The tilting part of a robot's wrist is a hollow body with a motor inside, and its rear end needs closing. Measured from the tilt axis, the body's end face lies at 92 mm. It is 132 across and has a register 113 wide and 5 deep, and four M4 threads on a 122 mm circle. The motor ends at 78 mm, and no cable leaves this way. The closed end swings 120° to either side, past two polyurethane buffers in the fork that come within 140 mm of the tilt axis. Oil mist and weld spatter land on it, and every gram is swung about. A year's need is 1,000 pieces.

Anything on the swinging end should be light, so I choose aluminium, 6061-T6. A round cap can be turned from bar without a mould.

A spigot of 112.9, 4 long, enters the register and centres it. Outside, the cap continues the body's 132 diameter and then steps in by cones to an 80 mm flat at 130 mm. Its corners stay within 137 mm of the tilt axis, so it passes the buffers with 3 mm to spare. A plain cylinder of that height would reach √(66² + 130²) = 146 mm and strike them.

A bore of 100, 30 deep, takes out 0.64 kg and leaves about 8 mm of wall under the cones, and 5 beside the screws' counterbores. The four screws sit in 12 mm counterbores, which open through the flank, and clamp 8 mm of metal.

The model, in CadQuery:

```python
"""Motor cap."""

import cadquery as cq

CLEAR = {3: 3.4, 4: 4.5, 5: 5.5, 6: 6.6, 8: 9, 10: 11, 12: 13.5, 16: 17.5, 20: 22}
SLIP = 0.05

TILT_D = 132
TILT_TOP = 92
CAP_BOLTS = (122, 4, 45)

edge = 0.5  # chamfer
bottom = TILT_TOP - 4
spigot_r = 113 / 2 - SLIP
rim_r = TILT_D / 2

# half section: (radius, z)
outline = [
    (0, bottom),
    (spigot_r - edge, bottom),
    (spigot_r, bottom + edge),
    (spigot_r, TILT_TOP),
    (rim_r - edge, TILT_TOP),
    (rim_r, TILT_TOP + edge),
    (rim_r, TILT_TOP + 14),
    (124 / 2, 118),
    (106 / 2, 126),
    (80 / 2, 130),
    (0, 130),
]
body = cq.Workplane("XZ").polyline(outline).close().revolve(360, (0, 0), (0, 1))

bore = cq.Workplane("XY", origin=(0, 0, bottom)).circle(100 / 2).extrude(30)

# bolt holes, with the metal cleared above their mouths
circle, count, start = CAP_BOLTS
seats = cq.Workplane("XY", origin=(0, 0, TILT_TOP + 8)).polarArray(circle / 2, start, 360, count)
holes = seats.circle(CLEAR[4] / 2).extrude(-9)
sinks = seats.circle(12 / 2).extrude(28)

result = body.cut(bore).cut(holes).cut(sinks)
```
